Our ball launcher has a spinning wheel right under the place where balls drop in. We need a cover that takes each falling ball and lets it roll off to the rear.

Datum: the wheel's axis, with y pointing up through the cover's middle and x along the direction of rolling. The tread's radius is 65 mm, 65.8 at its edges. Two side cheeks flank the wheel; their outer faces are 91 mm apart and have M4 threads at x ±17, y 40. Cheeks and wheel tilt together.

A 58 g ball falls up to 155 mm. If it comes down the middle of its chute, it lands from 40° ahead of the cover's middle to 34° behind it, depending on the tilt. Balls roll past just outside, so stay within 72 mm of the axis. No finger may get between cover and tread at the front edge. Make 2,000 a year.

Each landing brings 0.058 × 9.81 × 0.155 = 0.088 J, thousands of times over, so I want a tough skin more than a stiff one. Polycarbonate, moulded 2 mm thick, does that.

The roof is an arc with an inside radius of 68 mm. That leaves 3 mm over the tread at its middle and 2.2 at its edges, too little for a finger, and the outside at 70 mm stays within the limit. It reaches 50° to each side of the middle, past both ends of the landing zone with 10° to spare.

The side walls come down outside the cheeks. There the screws can be reached, and their heads stay out of the ball's way. The walls lean by about half a degree so that the part leaves its mould. Corners between roof and walls are rounded, 1 mm inside and 3 outside. Four 4.5 mm holes are drilled afterwards, which saves slides in the tool.

The model, in FreeCAD:

```python
"""Wheel hood. The chute from the drop hole: a ball lands on it at every pitch, and rolls off its rear edge onto the rail. Its front edge is too close to the tread for a finger."""

import math
import FreeCAD as App
import Part
from FreeCAD import Vector

CHEEK_X, CHEEK_T = 39.5, 6  # a squeezed ball swells to 77
HOOD_R = 68
HOOD_T = 2
HOOD_SPAN = 50
HOOD_FOOT = 32
HOOD_SCREW = (17, 40)


def polar(radius, angle):
    return radius * math.cos(math.radians(angle)), radius * math.sin(math.radians(angle))


HOOD_OUTLINE = [(HOOD_SCREW[0] + 8, HOOD_FOOT), polar(HOOD_R, 90 - HOOD_SPAN), polar(HOOD_R + 50, 90 - HOOD_SPAN)]


def hood_half(y):
    return CHEEK_X + CHEEK_T + (60 - y) * math.tan(math.radians(0.55))


def prism(points, direction):
    return Part.Face(Part.makePolygon(points + points[:1])).extrude(direction)


def hood_room(grow):
    """The room under the wheel's hood, grown on all sides. Its z is the wheel's axis, and its sides lean by half a degree."""
    drum = Part.makeCylinder(HOOD_R + grow, 4 * CHEEK_X, Vector(0, 0, -2 * CHEEK_X))
    sides = [Vector(-80, y, s * (hood_half(y) + grow)) for y, s in ((0, -1), (80, -1), (80, 1), (0, 1))]
    room = drum.common(prism(sides, Vector(160, 0, 0))).removeSplitter()
    rims = [e for e in room.Edges if e.CenterOfMass.y > 1]
    return room.makeFillet(HOOD_T / 2 + grow, rims)


def wheel_hood_moulding():
    outline = HOOD_OUTLINE + [(-x, y) for x, y in HOOD_OUTLINE[::-1]]
    hood = prism([Vector(x, y, -2 * CHEEK_X) for x, y in outline], Vector(0, 0, 4 * CHEEK_X))
    return hood.common(hood_room(HOOD_T)).cut(hood_room(0))


hood = wheel_hood_moulding()
for s in (-1, 1):
    hood = hood.cut(Part.makeCylinder(2.25, 4 * CHEEK_X, Vector(s * HOOD_SCREW[0], HOOD_SCREW[1], -2 * CHEEK_X)))

result = hood.removeSplitter()
Part.show(result)
```
